Each foot of a small underwater walker needs ballast in its toe, to keep the foot on the floor when the muscle rests. In the medium the piece must weigh at least 0.23 mN.

It is bonded into a plain through-bore, 1.2 mm in diameter and 4 mm long; take the middle of that bore as datum. The adhesive needs about 0.1 mm all round. The other foot is 3 mm away, so the ends may stand out, but by no more than 0.5 mm each.

The surroundings are culture medium at 37 °C, where bare copper alloys harm the cells. Forty a year.

A 1 mm rod leaves the adhesive its 0.1 mm in the bore, so length and density have to make up the weight. Brass wire is stock at that size and needs only cutting.

At 4.5 mm long it holds about 3.4 mm³, and at 7.5 mg per mm³ net of the liquid that is 26 mg, or 0.25 mN. With the same dressed ends but flush with the 4 mm bore, it would reach only 0.22 mN. The extra length stands out 0.25 mm at each side, half of what is allowed.

Each end is dressed on two sides, at 30°, to a blunt ridge 0.2 mm wide. Clear varnish seals the brass from the medium.

CAD program (FreeCAD, mm):

```python
"""Weight. Along x, with the ridges along y."""

import math
import FreeCAD as App
import Part
from FreeCAD import Vector

WEIGHT_D = 1
WEIGHT_L = 4.5
RIDGE_W = 0.2
RIDGE_ANGLE = 30

slant = math.radians(RIDGE_ANGLE)
rod = Part.makeCylinder(WEIGHT_D / 2, WEIGHT_L, Vector(-WEIGHT_L / 2, 0, 0), Vector(1, 0, 0))

# Side profile with the bevelled ends, taller than the rod
end_x = WEIGHT_L / 2
ridge_z = RIDGE_W / 2
top_z = WEIGHT_D
top_x = end_x - (top_z - ridge_z) * math.tan(slant)
points = [
    (end_x, -ridge_z),
    (end_x, ridge_z),
    (top_x, top_z),
    (-top_x, top_z),
    (-end_x, ridge_z),
    (-end_x, -ridge_z),
    (-top_x, -top_z),
    (top_x, -top_z),
]
outline = Part.makePolygon([Vector(x, -WEIGHT_D, z) for x, z in points + points[:1]])
profile = Part.Face(outline).extrude(Vector(0, 2 * WEIGHT_D, 0))

weight = rod.common(profile).removeSplitter()

result = weight
Part.show(result)
```
